If a robot's controller fails, a cast aluminium lug on the moving arm runs into this piece, which must save the castings.

Datum: the first screw's centre, 1 mm under the casting's rough surface; x along the slot, z outward.
- Slot in the casting: 22 mm wide, 7 mm deep from the datum, from x = −9, where it runs out of the casting's end, to +36. M8 threads in its floor at x = 0 and 20.
- The lug moves along y. It must be met at y = −11, over x = −12 and beyond on the negative side, z = 0 to 15.
- A polyurethane buffer takes the first touch: 15 by 15 mm, 12 mm thick, with a 5 mm press-in stem 7 mm long.
- Energy: 230 J, of which the buffer absorbs about 80.
- Force on the lug: under 30 kN.
- The piece may be ruined in a crash, but must come out easily.
- Needed: 800 a year.

About 150 J remain after the buffer, and something has to yield before the aluminium does. I make that a steel tongue on a replaceable block.

The tongue is 16 mm long, 15 mm high and 10 mm thick, with the buffer pressed into its face. At a yield of about 305 MPa its full plastic moment is 305 × 15 × 10² / 4 = 114 N m. The lug pushes about 10 mm from the root, so bending starts near 11 kN. As the steel hardens, the moment may reach about 240 N m, which is 24 kN at that lever. But 150 J then take a bend of nearly 50°, and as the tongue swings away, the load moves toward the lug's edge, 4 mm from the root. With a lever under 8 mm the force passes 30 kN, and at 4 mm even the first 114 N m make 29 kN, before any hardening. So the block as drawn misses that limit. The root must move from x = −8 to −2, 10 mm from the lug's edge, and the casting's threads to x = 6 and 25 to make room. The tongue's underside must also rise by 2 mm, to swing clear of the casting beside it. At 13 mm high the tongue reaches about 208 N m, which is 21 kN at the lug's edge, and bends by about 56°. So sharp a bend may also crack normalised C45, whose elongation is about 16%, though a 3 mm radius at the root helps. No block goes on a robot before a crash test shows the force under 30 kN and the tongue unbroken. If it cracks, S355 stretches further.

The rest of the block fills the slot to 7 mm depth with 0.04 mm of play. The slot's wall takes the blow, and the two M8 screws only hold the block down. Under the tongue the foot is milled away, so the tongue is free to bend. Milling from flat bar suits the volume.

The part in CadQuery (millimetres):

```python
"""Stop block. The origin lies at x = 4 from the brief's datum, the first screw; y and z are the same."""

import cadquery as cq

CLEAR = {3: 3.4, 4: 4.5, 5: 5.5, 6: 6.6, 8: 9, 10: 11}
STOP, STOP_HOLES = (56, 22, 15), [(-4, 0), (16, 0)]
STOP_FOOT, STOP_NOSE, STOP_PLAY = 7, 16, 0.04  # behind its nose a block stands this deep in a close slot, whose walls take the blow
STOP_ROOT = 3  # radius where the tongue bends
BUFFER = 15
BUFFER_T = 12
BUFFER_STEM = (5, 7)


def stop_block_outline():
    return cq.Sketch().rect(STOP[0], STOP[1] - STOP_PLAY).vertices().fillet(2)


def buffer_seat():
    """The struck face of the tongue: toward -y on this block."""
    return cq.Workplane("XZ", origin=((BUFFER - STOP[0]) / 2, BUFFER_T - STOP[1] / 2, STOP[2] - BUFFER / 2))


def make_stop_block():
    block = (
        cq.Workplane("XY", origin=(0, 0, -STOP_FOOT))
        .placeSketch(stop_block_outline())
        .extrude(STOP_FOOT + STOP[2])
    )

    # screw holes and buffer seat
    room = (
        cq.Workplane("XY", origin=(-STOP[0] / 2, -STOP[1] / 2, STOP[2] - BUFFER - 0.5))
        .box(2 * STOP_NOSE, 2 * BUFFER_T, BUFFER + 0.5, centered=(True, True, False))
        .edges("|Z")
        .fillet(STOP_ROOT)
    )
    block = (
        block.copyWorkplane(cq.Workplane("XY", origin=(0, 0, STOP[2])))
        .pushPoints(STOP_HOLES)
        .hole(CLEAR[8])
        .cut(room)
    )

    # nose
    nose = cq.Workplane("XY", origin=(-STOP[0] / 2, 0, -STOP_FOOT)).box(
        2 * STOP_NOSE, STOP[1] + 24, STOP[2] + STOP_FOOT - BUFFER, centered=(True, True, False)
    )
    block = block.cut(nose)

    # buffer hole
    stem_hole = buffer_seat().circle(BUFFER_STEM[0] / 2).extrude(-(STOP[1] - BUFFER_T + 1))
    return block.cut(stem_hole)


result = make_stop_block()
```
